A minimum pressure valve holds a compressor's air back until it reaches about 4 bar. This part passes the spring's force to the check poppet. Distances count from the valve seat, along its axis.

- **Poppet:** shuts a 16 mm seat. Its back is then at 4 mm, and its 5.85 mm stem reaches 14 mm. It must be able to shut by itself while this part stays lifted.
- **Poppet's spring:** 5.5 mm outside, 8 mm long when fitted behind the stem.
- **Cap:** 16 mm bore from 13 to 28 mm, then a shoulder down to 14 mm, which ends the 4 mm lift.
- **Main spring:** 13 mm outside, 1.8 mm wire. It gives 85 N between the cap's roof at 51 mm and this part at 24 mm.
- **Air outlet:** 13 mm wide, from the side at 8 mm.
- **Tightness:** the main spring's room is vented and must stay free of line air. Line pressure must not shift the opening point.
- **Load:** 12 bar, 110 °C.
- **Quantity:** 1,500 a year.

The piston has to slide, seal and guide on one axis. It is turned from brass bar, with land, ring groove and poppet guide cut in one chucking so that they run true.

The land is 15.95 mm for the 16 mm bore, the same size as the seat. Line pressure then pushes the poppet shut and the piston open over equal areas and cancels out. The valve opens at 85 N / 201 mm² = 0.42 MPa, or 4.2 bar.

A 2 mm O-ring lies in a groove of 12.7 mm diameter. The gap of 1.65 mm squeezes it by about a sixth, and it stays inside the bore over the whole lift.

Below the land a 12 mm nose, 7 mm long, presses on the poppet and leaves room for air to reach the side outlet. The 6 mm guide is 18 mm deep: 10 for the stem and 8 for its spring. When the poppet drops 4 mm alone, 6 mm of stem stay inside.

On top, an 8.4 mm pilot centres the main spring, whose inside is 9.4 mm.

The part in CadQuery (millimetres):

```python
"""Valve piston. The valve seat lies at z = -32, and z points from it toward the cap."""

import cadquery as cq

GROOVE_W = 2.6

MPV_SEAT = 32
MPV_BORE = 16
MPV_ROOF = 19
PISTON_TOP = -8
PISTON_RING_Z = -13
CHECK_ROOF = -10
CHECK_HEAD = (19, 4)
CHECK_STEM = (6, 10)
PISTON_NOSE, PILOT_TOP, PISTON_GROOVE = CHECK_HEAD[1] - MPV_SEAT, PISTON_TOP + 4, MPV_BORE - 3.3
VALVE_SPRING = (1.8, 13, 8, 37.5, MPV_ROOF - PISTON_TOP)  # 85 N on a seat of 16: opens at 4.2 bar


def shaft(d, z0, z1):
    """A cylinder about the z axis from z0 to z1."""
    return cq.Workplane("XY", origin=(0, 0, z0)).circle(d / 2).extrude(z1 - z0)


d, nose, pilot, heel = MPV_BORE - 0.05, MPV_BORE - 4, VALVE_SPRING[1] - 2 * VALVE_SPRING[0] - 1, PISTON_NOSE + 7

groove = (
    cq.Workplane("XY", origin=(0, 0, PISTON_RING_Z - GROOVE_W / 2))
    .circle(MPV_BORE / 2)
    .circle(PISTON_GROOVE / 2)
    .extrude(GROOVE_W)
)

result = (
    shaft(d, heel, PISTON_TOP).faces("<Z or >Z").edges().chamfer(0.5)
    .union(shaft(nose, PISTON_NOSE, heel).faces("<Z").edges().chamfer(0.5))
    .union(shaft(pilot, PISTON_TOP, PILOT_TOP).faces(">Z").edges().chamfer(0.5))
    .cut(groove)
    # poppet guide
    .faces("<Z")
    .workplane(origin=(0, 0, PISTON_NOSE))
    .cskHole(CHECK_STEM[0], CHECK_STEM[0] + 1, 90, depth=CHECK_ROOF - PISTON_NOSE)
)
```
